- Stub pin for the folding arm of a drone. Two work in line, one from above and one from below, and the arm's leads pass between them.
- Datum: the arm's axis, heights measured along the pin.
- Arm side: 16 mm hole from 21 to 34 mm. Behind it is a slot that is open to one side.
- Fork side: bronze bush, 18.04 mm bore, from 34.1 to 42 mm; then a 26 mm recess from 42.2 to the outer face at 45 mm.
- Leads fill the space up to 10 mm from the axis.
- Radial load up to 7.3 kN. The arm turns 135° by hand, a few times a day.
- Must stay flush outside and come out for repair.
- Rain and spray. 400 a year.

The pin must turn in bronze, stand water and come off a lathe in numbers, so it is 303 stainless.

It has two diameters. The 15.96 mm seat sits in the arm and the 17.96 mm journal runs in the bush with 0.08 mm of play. The step between them rests on the arm at 34 mm. A groove at 19.4 mm takes an E-clip, pushed on through the slot, so the pin cannot work out.

The load acts about 4 mm from the step: 7,300 × 4 × 32 / (π × 15.96³) = 73 MPa at the step. Inside the arm it rises to about 100, half the steel's yield of some 200.

The tip ends at 16.9 mm, clear of the leads. The 25 mm head fills the recess flush at 45 mm, which leaves nothing to grip, so it has an M5 thread for a puller. That hole is 9 mm deep and ends inside the journal, short of the step and the seat, where the pin bends most.

CAD program (CadQuery, mm):

```python
"""Hinge pin. Stub pin, from the arm's axis: held in the tongue between its shoulder and a clip. Its flush head is tapped for a puller."""

import cadquery as cq

FORK_H = 90
TONGUE_H = 68
PIN_D = 16
JOURNAL_D = 18
PIN_HEAD_D = 25
PIN_HEAD_Z = 42.5
E_CLIP_D = 12
E_CLIP_Z = 19.4

seat, journal, head, groove = PIN_D / 2 - 0.02, JOURNAL_D / 2 - 0.02, PIN_HEAD_D / 2, E_CLIP_D / 2
tip, shoulder, top = E_CLIP_Z - 2.5, TONGUE_H / 2, FORK_H / 2
pin = (
    cq.Workplane("XZ")
    .polyline([(0, tip), (seat - 0.8, tip), (seat, tip + 0.8), (seat, E_CLIP_Z), (groove, E_CLIP_Z), (groove, E_CLIP_Z + 1.35), (seat, E_CLIP_Z + 1.35), (seat, shoulder),
               (journal - 0.3, shoulder), (journal, shoulder + 0.3), (journal, PIN_HEAD_Z), (head, PIN_HEAD_Z), (head, top - 0.4), (head - 0.4, top), (0, top)])
    .close()
    .revolve(360, (0, 0), (0, 1))
    .faces(">Z").workplane(origin=(0, 0, top))
    .hole(5, 9)
)

result = pin
```
